This is the soft skin of a size 7¼ left prosthetic hand, 1,000 a year. Outside, it must fill a standard cosmetic glove of that size; inside are a nylon palm, three padded moving digits and two foam fingers.

From the middle of the wrist face, x to the fingers, y to the little finger, z to the back:
- Wrist: a round plate, 46.8 mm across, with a groove 1.2 mm deep from x 1.4 to 5.6. The finished wrist must measure 50.8 mm and be held by a cord, which may not stand out.
- Cable exit: a steel tube 4.4 mm thick comes out at x 16.5, y 1.5, z 28.4, rising toward the wrist at 28°. A flange on it, 5.5 mm across, begins 7.5 mm behind its mouth.
- Thumb and first two fingers swing apart by 30° each. Shut, their tips press together on a plane through x 117, z −47.5, whose normal rises 30° from x.

It has to stretch with little force, come off for repairs, and bear sweat and a million openings.

The skin is stretched at every opening and peeled off for repairs, so it is silicone: soft, elastic and unharmed by sweat. A wall of about 2.1 mm follows the hand's form.

Where one finger swings past its neighbour the skin works hardest. A bead inside each cleft, 6 mm wide, keeps it thick there. The pinching tips are flat and moulded slightly apart, which leaves room for steel between them in the mould; in use the hand presses them together.

At the wrist the inside follows the plate's groove. A matching groove outside takes the cord below the 50.8 mm rim. A small hood flares out of the back of the wrist and closes round the steel tube with a 4.5 mm hole.

Liquid silicone is cast at low pressure on a fixed steel core. The cuff's inside is 139 mm round at the groove. To come off, it must stretch over the palm's core, which is about 220 mm round at the thumb's root: by an estimated 58%, which silicone bears.

The model, in build123d:

```python
"""Inner glove."""

import functools
import math
from build123d import *

WRIST_D, GLOVE_WALL = 50.8, 2.1  # for a 2 in round wrist unit
WRIST = [(-4, 24.5, 0), (2, 25.5, 0), (8, 27, 0), (13, 27, 0.5)]  # x, radius, rise
PALM = [  # x, then (y, z) round the hand, from the thumb side over the back
    (18, [(-24, 14), (-14, 24), (-3, 29), (13, 24.5), (24, 14), (28, 0), (24, -13), (14, -23), (1, -26), (-13, -22), (-23, -13), (-27, 0)]),
    (26, [(-24, 15), (-14, 25), (-1, 29.5), (15, 25), (26, 14), (30, 1), (26, -13), (15, -23), (2, -26), (-12, -21.5), (-23, -12.5), (-27, 1)]),
    (38, [(-27, 19), (-15, 28.5), (2, 31), (18, 27.5), (31, 16), (35, 2), (30, -13), (19, -25), (3, -30), (-13, -27.5), (-25, -16), (-30, 1)]),
    (50, [(-30, 22), (-16, 31), (3, 32), (20, 27.5), (35, 17), (39, 3), (32, -12), (21, -25), (6, -36), (-13, -37.5), (-27, -22.5), (-32, 1)]),
]
FORK = [(61, -31, 23), (61, -16, 31), (61, 4, 30.5), (62, 22, 27), (61, 37, 17), (61, 40, 3),  # where the thumb leaves the palm
        (60, 30, -8), (61, 17, -21), (61, 4, -38), (59, -14, -43), (57, -27, -29), (59, -29, -5)]
WEB = [(66, -27, -14), (74, -11, -18), (73, 8, -23)]
KNUCKLES = [
    [(73, -31, 25), (73, -15, 30.5), (73, 5, 29), (72, 23, 24.5), (70, 39, 15),
     (70, 40, 2), (71, 26, -5), (76, 11, -10), (79, -11, -6), (75, -28, 0)],
    [(85, -32, 24), (85, -13, 28.5), (84, 5, 28), (82, 23, 22), (78, 40, 13),
     (77, 38, -1), (78, 24, -2), (82, 6, -2), (85, -13, 2), (84, -31, 7)],
]
SWELLINGS = {(2, 5): -1.5, (3, 5): -2.5, (3, 6): -0.5, (4, 4): 1.5, (4, 5): -2, (4, 6): -1.5, (5, 5): 0.5, (9, 2): 3.5}
INDEX = [(95, -22.5, 15, 20, 19.5), (103, -22.5, 8.5, 18, 18), (112, -21.5, -0.5, 17.5, 18), (115.5, -21, -4.5, 17, 17.5), (120, -20, -19, 16, 15),
         (122.5, -19.5, -26.5, 15, 14), (122.5, -19, -35, 15, 15), (121.5, -19, -44.5, 15, 14.5), (124, -19, -50.5, 12.5, 9)]
MIDDLE = [(94, -3.5, 14.5, 19, 21), (103, -3, 9, 17.5, 19.5), (114, -2.5, 2, 17, 19), (117, -2.5, -2.5, 16.5, 18), (122, -2.5, -17, 16, 16),
          (126.5, -2.5, -25.5, 15, 15), (126, -2.5, -35, 15, 15), (123.5, -3, -44.5, 15, 18), (126, -3, -49.5, 13, 12.5)]
RING = [(91, 15, 12.5, 18, 21), (100, 16, 8.5, 16.5, 18.5), (112.5, 16.5, 4, 16, 17.5), (116.5, 17, -1, 15.5, 16), (123.5, 17.5, -10, 15, 14.5),
        (130, 17.5, -15.5, 14.5, 12.5), (134.5, 17.5, -23, 14.5, 12.5), (137, 17.5, -30, 14, 12.5), (140.5, 17.5, -34, 11, 9.5)]
LITTLE = [(86, 32.5, 7, 17, 18), (94, 34, 4.5, 15, 15.5), (103, 34.5, 0.5, 14.5, 14.5), (108, 35, -2.5, 14, 14), (112.5, 35, -7, 13.5, 13.5),
          (116, 35, -11, 13, 13), (118.5, 35, -16, 13, 12.5), (120.5, 35, -21, 12.5, 12), (122, 35, -25, 10, 9)]
THUMB = [(70, -11.5, -35.5, 25, 21.5), (79, -10.5, -40.5, 21.5, 17.5), (92, -10.5, -45.5, 20.5, 18.5), (98, -10.5, -47.5, 20.5, 19.5),
         (108, -10.5, -47, 20, 18.5), (115, -10.5, -49, 19, 16), (121, -10.5, -52.5, 15, 9)]
PINCH, PINCH_SLOPE = (117, -47.5), 30  # the plane in which the tips meet
FINGER_FLAT, THUMB_FLAT = (3, 0.45), (-1, -0.15)
CLEFT_SET = {1: (-2, 0, -1.5), 0: (-2, 0, 0), 7: (-2, 0, 1.5)}
CLEFT_BEADS, BEAD_R, BEAD_W = [(98.5, -13, 10), (97.5, 6.3, 10), (94, 24.9, 7.5)], 7.5, 6
RIM_W = 2
TIE_W = 2.4
CUFF_ROUND = 0.6
CUFF_W, CUFF_GROOVE = RIM_W + TIE_W, 1.2
PLATE_D = 46.8
PLATE_T = 7
PARTING = 1.5  # y of the steel tube's axis
EXIT, EXIT_SLOPE = (16.5, 28.4), 28
GUIDE_L = 14.5
GUIDE_D = 4.4
GUIDE_FLANGE_D = 5.5
GUIDE_FLANGE_T = 1.5
GUIDE_WAIST = 4
HOOD, HOOD_PLAY = [(3, 0.8), (4.2, 6), (8, 13)], 0.1
GUIDE_SNOUT = GUIDE_L - GUIDE_WAIST - 2 * GUIDE_FLANGE_T
GRIP = Plane((PINCH[0], 0, PINCH[1]), x_dir=(0, 1, 0), z_dir=Vector(1, 0, 0).rotate(Axis.Y, -PINCH_SLOPE))
EXIT_PLANE = Plane((EXIT[0], PARTING, EXIT[1]), x_dir=(0, 1, 0), z_dir=Vector(-1, 0, 0).rotate(Axis.Y, EXIT_SLOPE))
GLOVE_FRAME = Rot(0, PINCH_SLOPE, 0)  # the glove's own x is square to the pinch
DOWN = (Align.CENTER, Align.CENTER, Align.MAX)


def polar(radius, angle):
    return radius * math.cos(math.radians(angle)), radius * math.sin(math.radians(angle))


def doubled(points):
    """A closed row of points, with one more on the curve before each."""
    p = [Vector(c) for c in points]
    return [v for i in range(len(p)) for v in ((9 * (p[i - 1] + p[i]) - p[i - 2] - p[(i + 1) % len(p)]) / 16, p[i])]


def digit_rings(rows, flat=None, count=8, first=-90):
    """Rings of control points along a digit, and its tip; a digit that pinches is flat on its side of the pinch."""
    centres = [Vector(row[:3]) for row in rows]
    ways = [(b - a).normalized() for a, b in zip(centres, centres[1:])]
    ways = [ways[0], *(a + b for a, b in zip(ways, ways[1:-1])), *[centres[-2] - centres[-4]] * 2]
    swell = 3 / (4 + 2 * math.cos(2 * math.pi / count))
    rings = []
    for centre, way, (*_, width, depth) in zip(centres, ways, rows):
        back = Vector(-way.Z, 0, way.X).normalized()
        spots = [polar(swell, first + 360 * k / count) for k in range(count)]
        rings.append([centre + back * (c * depth) + Vector(0, s * width, 0) for c, s in spots])
    rings.append([centres[-1] + ways[-1].normalized() * (rows[-1][4] / 5)])
    if flat:
        reach, level = flat
        for ring in rings[-4:]:
            heights = [(p - GRIP.origin).dot(GRIP.z_dir) for p in ring]
            ring[:] = [p + GRIP.z_dir * (level - h) if h / reach < 1 else p for p, h in zip(ring, heights)]
    return rings


class Cage:
    """A net of quadrilaterals that steers a smooth skin, one bicubic patch to each."""

    def __init__(self):
        self.points, self.quads = [], []

    def ring(self, points):
        self.points += map(Vector, points)
        return list(range(len(self.points) - len(points), len(self.points)))

    def bridge(self, *rings):
        for a, b in zip(rings, rings[1:]):
            if len(b) == 1:
                self.quads += [(a[i - 2], b[0], a[i], a[i - 1]) for i in range(0, len(a), 2)]
            else:
                self.quads += [(a[i - 1], b[i - 1], b[i], a[i]) for i in range(len(a))]

    def solid(self, inset=0.0):
        normals, valence = [Vector() for _ in self.points], [0] * len(self.points)
        for quad in self.quads:
            a, b, c, d = (self.points[k] for k in quad)
            for k in quad:
                normals[k] += (c - a).cross(d - b).normalized()
                valence[k] += 1
        p = [v - n.normalized() * inset for v, n in zip(self.points, normals)]
        inner, near = {}, {}
        for quad in self.quads:
            for i, v in enumerate(quad):
                after, opposite, before = quad[i - 3], quad[i - 2], quad[i - 1]
                inner[quad, v] = (valence[v] * p[v] + 2 * (p[after] + p[before]) + p[opposite]) / (valence[v] + 5)
                for key in (v, (v, after), (v, before)):
                    near.setdefault(key, []).append(inner[quad, v])
        m = {key: sum(spots, Vector()) / len(spots) for key, spots in near.items()}
        faces = []
        for quad in self.quads:
            a, b, c, d = quad
            faces.append(Face.make_bezier_surface([[m[a], m[a, d], m[d, a], m[d]], [m[a, b], inner[quad, a], inner[quad, d], m[d, c]],
                                                   [m[b, a], inner[quad, b], inner[quad, c], m[c, d]], [m[b], m[b, c], m[c, b], m[c]]]))
        return Solid(Shell(faces))


@functools.cache
def hand_form(inset=0.0):
    """The whole hand as one solid, so far inside its skin."""
    cage = Cage()
    wrist = [cage.ring([(x, s, c + rise) for c, s in (polar(radius, 15 * k - 75) for k in range(24))]) for x, radius, rise in WRIST]
    palm = [cage.ring(doubled([(x, y, z) for y, z in row])) for x, row in PALM]
    fork, web = cage.ring(doubled(FORK)), cage.ring(WEB)
    knuckles = [cage.ring(doubled(row)) for row in KNUCKLES]
    for (row, point), rise in SWELLINGS.items():
        cage.points[[*wrist, *palm, fork, *knuckles][row][point]] += Vector(0, 0, rise)
    cage.bridge(*wrist, *palm, fork)
    cage.bridge(wrist[0][::-1], cage.ring([(2 * WRIST[0][0], 0, 0)]))
    cage.bridge([fork[23], *web, *fork[15:23]], *map(cage.ring, digit_rings(THUMB, THUMB_FLAT, 12, -60)))
    roots = []
    for digit in ((INDEX, FINGER_FLAT), (MIDDLE, FINGER_FLAT), (RING,), (LITTLE,)):
        first, *rest = digit_rings(*digit)
        cleft = {1: roots[-1][3], 0: roots[-1][4], 7: roots[-1][5]} if roots else {}
        for i, k in cleft.items():
            cage.points[k] = (cage.points[k] + first[i]) / 2 + Vector(0 if i else 3, 0, 0) + Vector(CLEFT_SET[i]) * (inset > 0)
        roots.append([cleft[i] if i in cleft else cage.ring([point])[0] for i, point in enumerate(first)])
        cage.bridge(roots[-1], *map(cage.ring, rest))
    outline = [*roots[0][:2], *(k for r in roots for k in r[2:4]), *roots[-1][4:6], *(k for r in roots[::-1] for k in r[6:])]
    cage.bridge([*fork[:16], *web[::-1], fork[23]], *knuckles, outline)
    return cage.solid(inset)


def plate_rim(x0, x1):
    """The wrist plate's rim as (x, radius), with the groove that the cuff is tied into."""
    r, root = PLATE_D / 2, PLATE_D / 2 - CUFF_GROOVE
    return [(x0, r), (RIM_W - CUFF_GROOVE / 2, r), (RIM_W + CUFF_GROOVE / 2, root), (CUFF_W, root), (CUFF_W + CUFF_GROOVE, r), (x1, r)]


def cable_hood():
    """The crest on the back of the wrist, which flares from the guide's snout into the skin."""
    with BuildPart() as hood:
        with BuildSketch(Plane.XZ):
            with BuildLine():
                lip, hollow, foot = ((r, -back) for r, back in HOOD)
                ThreePointArc(lip, hollow, foot)
                Polyline(foot, (0, foot[1]), (0, lip[1]), lip)
            make_face()
        revolve(axis=Axis.Z)
    return hood.part


@functools.cache
def glove_outside():
    with BuildPart() as outside:
        add(hand_form())
        split(bisect_by=Plane.YZ.offset(CUFF_W))
        with BuildSketch() as cuff:
            Rectangle(CUFF_W, WRIST_D / 2 - CUFF_GROOVE, align=Align.MIN)
            Rectangle(RIM_W, WRIST_D / 2, align=Align.MIN)
            fillet(cuff.vertices().group_by(Axis.Y)[-1], CUFF_ROUND)
        revolve(axis=Axis.X)
        add(EXIT_PLANE.location * cable_hood())
    return outside.part


def cleft_bead():
    """It keeps the skin at its full thickness where one finger swings past the next."""
    with BuildPart() as bead:
        Cylinder(BEAD_R, BEAD_W, rotation=(90, 0, 0))
        fillet(bead.edges().filter_by(GeomType.CIRCLE), BEAD_W / 3)
    return bead.part


@functools.cache
def glove_inside():
    with BuildPart() as inside:
        add(hand_form(GLOVE_WALL))
        with Locations(*CLEFT_BEADS):
            add(cleft_bead(), mode=Mode.SUBTRACT)
        split(bisect_by=Plane.YZ.offset(PLATE_T))
        with BuildSketch():
            Polygon((PLATE_T, 0), *plate_rim(-1, PLATE_T)[::-1], (-1, 0), align=None)
        revolve(axis=Axis.X)
    return inside.part


def cable_hole():
    """The hood's bore, which closes round the cable guide."""
    with BuildPart(EXIT_PLANE) as hole:
        Cylinder((GUIDE_D + HOOD_PLAY) / 2, GUIDE_L, align=DOWN)
        with Locations((0, 0, HOOD_PLAY - GUIDE_SNOUT)):
            Cylinder(GUIDE_FLANGE_D / 2 + HOOD_PLAY, GUIDE_WAIST, align=DOWN)
    return hole.part


with BuildPart() as glove:
    add(GLOVE_FRAME * glove_outside())
    add([GLOVE_FRAME * glove_inside(), GLOVE_FRAME * cable_hole()], mode=Mode.SUBTRACT)

result = glove.part
```
